People lift our robotic mower by a recess in the top of its sensor housing. Please design the tray that lines this recess and takes the hand.

The housing is a 3 mm moulding with an opening from x=226 to 329 mm, 92 mm wide at the rear and 88 at the front, with 14 mm corners. x runs forward and z up from the ground under the rear axle. Its roof slopes gently above z=280. Two bosses face down at z=272, at (262,±53), for 2.9 mm screws. The tray goes in from below.

Fingers must be able to hook through it. Keep everything above z=265, because the camera moves underneath. The hand may carry the whole 20 kg, about 200 N, and the screws shouldn't carry it alone. Rain and sun reach it. We build 4,000 mowers a year.

The pull is upward and the tray enters from below, so the housing's roof itself can hold it. Four short ribs round the front of the tray rise to within 0.2 mm of the roof's underside. About 42 mm² of them bears there, so 200 N presses with roughly 4.8 MPa. The two screws at the ears mainly locate the tray.

It is injection-moulded in ASA for sun and rain. The walls are 3 mm thick at the floor, thin a little upward and follow the opening. They end 0.4 mm under the housing's outer face, so no edge stands proud under the palm. The floor is 2.5 mm thick, with its top at z=272, level with the bosses.

A 32 × 74 mm opening toward the front lets four fingers through, and rain drains by the same way. Its corners have a 9 mm radius. Inside corners are rounded 1.2 mm where walls and floor meet. Up to 200 N presses the fingers against the opening's lower edge, and a square one would cut into them. Both edges of the opening therefore have a 1 mm radius all round. That leaves 0.5 mm of flat wall between them, where the halves of the mould meet.

The model, in build123d:

```python
"""Grip insert. The black tray in the top of the sensor housing."""

import math
from functools import cache
from build123d import *

WALL = 3
DRAFT = math.tan(math.radians(1))
ROOT = 1.2
SMALL_CLEAR = 3.2
_ = None
HOOD_FOOT, HOOD_BROW = (439, 180), (384, 267)  # the flat front of the sensor housing
HOOD_LINES = (2, 1, 1, 3)
HOOD = (
    # softness, foot, flank, shoulder, top edge, crown
    (3, (184, 28, 180), _, (189, 28, 293), (196, 25, 298), (215, 10, 297)),
    (2, (190, 62, 180), _, (195, 57, 291), (202, 50, 296), (219, 20, 297)),
    (2, (222, 76, 180), _, (222, 68, 287), (224, 57, 293), (228, 26, 295)),
    (3, (300, 77, 180), _, (300, 69, 277), (300, 55, 285), (300, 25, 288)),
    (2, (412, 73, 180), _, (368, 62, 270), (360, 51, 279), (345, 22, 282)),
    (1, (HOOD_FOOT[0], 64, HOOD_FOOT[1]), _, (HOOD_BROW[0], 55, HOOD_BROW[1]), (373, 47, 277), (351, 17, 281)),
    (1, (HOOD_FOOT[0], 44, HOOD_FOOT[1]), _, (HOOD_BROW[0], 40, HOOD_BROW[1]), (374, 32, 277), (354, 8, 281)),
)
GRIP = ((226, 46, 14), (329, 44, 14))  # the pocket on top of the sensor housing
GRIP_Z, GRIP_FLOOR = 272, 2.5
GRIP_SCREWS = (262, 53)
GRIP_RIBS = ((331, 24, 8, 2), (312, 47, 2, 10))  # bear under the housing's roof when a hand lifts the tray: x, y, length, width


def sides(*points):
    """Each point on the right and on the left."""
    return [(p[0], side * p[1], *p[2:]) for p in points for side in (-1, 1)]


def closed(half):
    """A whole plan outline, anticlockwise, from its left half given from tail to nose."""
    return (*((p[0], -p[1], *p[2:]) for p in half), *half[::-1])


def oblong(x, y, length, width, r=0):
    return tuple((x + a * length / 2, y + b * width / 2, r) for a, b in ((-1, -1), (1, -1), (1, 1), (-1, 1)))


def outline(points, grow=0.0):
    """A closed line through corners (u, v) or (u, v, radius), moved outward by grow."""
    corners = [Vector(p[0], p[1]) for p in points]
    hand = math.copysign(1, sum(a.cross(b).Z for a, b in zip(corners, corners[1:] + corners[:1])))
    ends = []
    for k, c in enumerate(corners):
        a, b = (c - corners[k - 1]).normalized(), (corners[(k + 1) % len(corners)] - c).normalized()
        turn = math.atan2(a.cross(b).Z, a.dot(b))
        c += Vector(a.Y + b.Y, -a.X - b.X) * (hand * grow / (1 + a.dot(b)))
        r = max(points[k][2] + grow * hand * math.copysign(1, turn), 0.2) if len(points[k]) > 2 and points[k][2] else 0
        reach = r * abs(math.tan(turn / 2))
        ends.append((c - a * reach, c + (b - a).normalized() * (r / math.cos(turn / 2) - r), c + b * reach) if r else (c,))
    edges = []
    for end, following in zip(ends, ends[1:] + ends[:1]):
        edges += [Edge.make_three_point_arc(*end)] if len(end) > 1 else []
        edges.append(Edge.make_line(end[-1], following[0]))
    return Wire(edges)


def drafted(points, z0, z1, grow0=0.0, grow1=None, plane=Plane.XY):
    """An outline raised from z0 to z1; unless told otherwise it narrows by one degree a side."""
    grow1 = grow0 - abs(z1 - z0) * DRAFT if grow1 is None else grow1
    if grow0 == grow1:
        return Solid.extrude(plane.offset(z0) * Face(outline(points, grow0)), plane.z_dir * (z1 - z0))
    return Solid.make_loft([plane.offset(z) * outline(points, grow) for z, grow in ((z0, grow0), (z1, grow1))], ruled=True)


def peg(at, z0, z1, d0, d1=None, plane=Plane.XY):
    """A boss, pin or hole from z0 to z1; unless told otherwise it narrows by one degree a side."""
    d1 = d0 - 2 * abs(z1 - z0) * DRAFT if d1 is None else d1
    base = Plane(plane.from_local_coords((at[0], at[1], z0)), x_dir=plane.x_dir, z_dir=plane.z_dir * math.copysign(1, z1 - z0))
    return Solid.make_cylinder(d0 / 2, abs(z1 - z0), base) if d0 == d1 else Solid.make_cone(d0 / 2, d1 / 2, abs(z1 - z0), base)


def bore(at, z0, z1, d, plane=Plane.XY):
    return peg(at, z0, z1, d, d, plane)


def inside_corners(piece):
    """The edges in which two faces of a piece meet in a sharp inside corner."""
    flanks = {}
    for face in piece.faces():
        for edge in face.edges():
            flanks.setdefault(edge, []).append((edge, face))
    pairs = [pair for pair in flanks.values() if len(pair) == 2]
    return ShapeList(edge for (edge, a), (_edge, b) in pairs if a.normal_at(edge @ 0.5).cross(b.normal_at(edge @ 0.5)).dot(edge % 0.5) < -0.3)


def panel_corners(sections):
    """The corners of a skin's panels, closed at the centre plane."""
    rows = []
    for _soft, *row in sections:
        given = [k for k, p in enumerate(row) if p]
        spans = [(max(g for g in given if g <= k), min(g for g in given if g >= k)) for k in range(len(row))]
        rows.append([Vector(row[a]) + (Vector(row[b]) - Vector(row[a])) * ((k - a) / max(b - a, 1)) for k, (a, b) in enumerate(spans)])
    rows = [[Vector(p.X, 0, p.Z) for p in rows[0]], *rows, [Vector(p.X, 0, p.Z) for p in rows[-1]]]
    spine = {0: 2, 1: 3, len(rows) - 2: -2, len(rows) - 1: -1}
    return [[*row, Vector(row[-1].X + spine.get(k, 0), 0, row[-1].Z)] for k, row in enumerate(rows)]


def sunk(rows, depth):
    """Those corners, moved so far into the body."""
    n, m = len(rows), len(rows[0])
    inward = {(i, j): (rows[i][j + 1] - rows[i + 1][j]).cross(rows[i + 1][j + 1] - rows[i][j]).normalized() for i in range(n - 1) for j in range(m - 1)}
    out = [[] for _row in rows]
    for i in range(n):
        for j in range(m):
            a, b = min(max(i, 1), n - 2), min(j, m - 2)
            near = [inward[k] for k in ((a - 1, b - 1), (a, b - 1), (a - 1, b), (a, b)) if k in inward]
            way = sum(near, Vector()).normalized()
            p = rows[i][j] - way * (depth * len(near) / sum(way.dot(v) for v in near))
            out[i].append(Vector(p.X, p.Y if (a, b) == (i, j) else 0, p.Z if j else rows[i][0].Z - depth))
    return out


def blends(points, softness):
    """Start, corner and end of the blend at each inner point."""
    softness = (0, *softness, 0)
    meet = [p + (q - p) * (s / (s + t)) for p, q, s, t in zip(points, points[1:], softness, softness[1:])]
    return list(zip(meet, points[1:], meet[1:]))


@cache
def sculpt(sections, lines, depth):
    """A smooth symmetric body through its sections, at that depth under the outer face."""
    up = [blends(row, lines) for row in sunk(panel_corners(sections), depth)]
    around = [s[0] for s in sections]
    patches = [patch for j in range(len(lines)) for patch in zip(*(blends([row[j][k] for row in up], around) for k in range(3)))]
    faces = [Face.make_bezier_surface([[Vector(p.X, side * p.Y, p.Z) for p in line] for line in patch]) for patch in patches for side in (1, -1)]
    hem = [Edge.make_bezier(*(Vector(p.X, side * p.Y, p.Z) for p in patch[0])) for side in (1, -1) for patch in patches[:len(sections)]]
    return Solid(Shell([*faces, Face(Wire(hem))])).fix()


def hood(depth=0):
    return sculpt(HOOD, HOOD_LINES, depth)


bottom = GRIP_Z - GRIP_FLOOR
with BuildPart() as tray:
    add(drafted(closed(GRIP), bottom, 300, 0, -0.4) & hood(0.4))
    add([drafted(oblong(x, y - math.copysign(3, y), 11, 16, 4), bottom, GRIP_Z) for x, y in sides(GRIP_SCREWS)])
    add([drafted(oblong(*rib), bottom, 285) & hood(WALL + 0.2) for rib in sides(*GRIP_RIBS)])
    add(drafted(closed(GRIP), GRIP_Z, 301, -3, -2.4), mode=Mode.SUBTRACT)
    fillet(inside_corners(tray), ROOT)
    add(drafted(oblong(306, 0, 32, 74, 9), bottom, GRIP_Z, 0, 0.1), mode=Mode.SUBTRACT)  # room for the fingers
    fillet([edge for face in tray.faces().filter_by(Axis.Z) for hole in face.inner_wires() for edge in hole.edges()], 1)  # both edges of that opening, the only hole so far
    add([bore(p, bottom, GRIP_Z, SMALL_CLEAR) for p in sides(GRIP_SCREWS)], mode=Mode.SUBTRACT)

result = tray.part
```
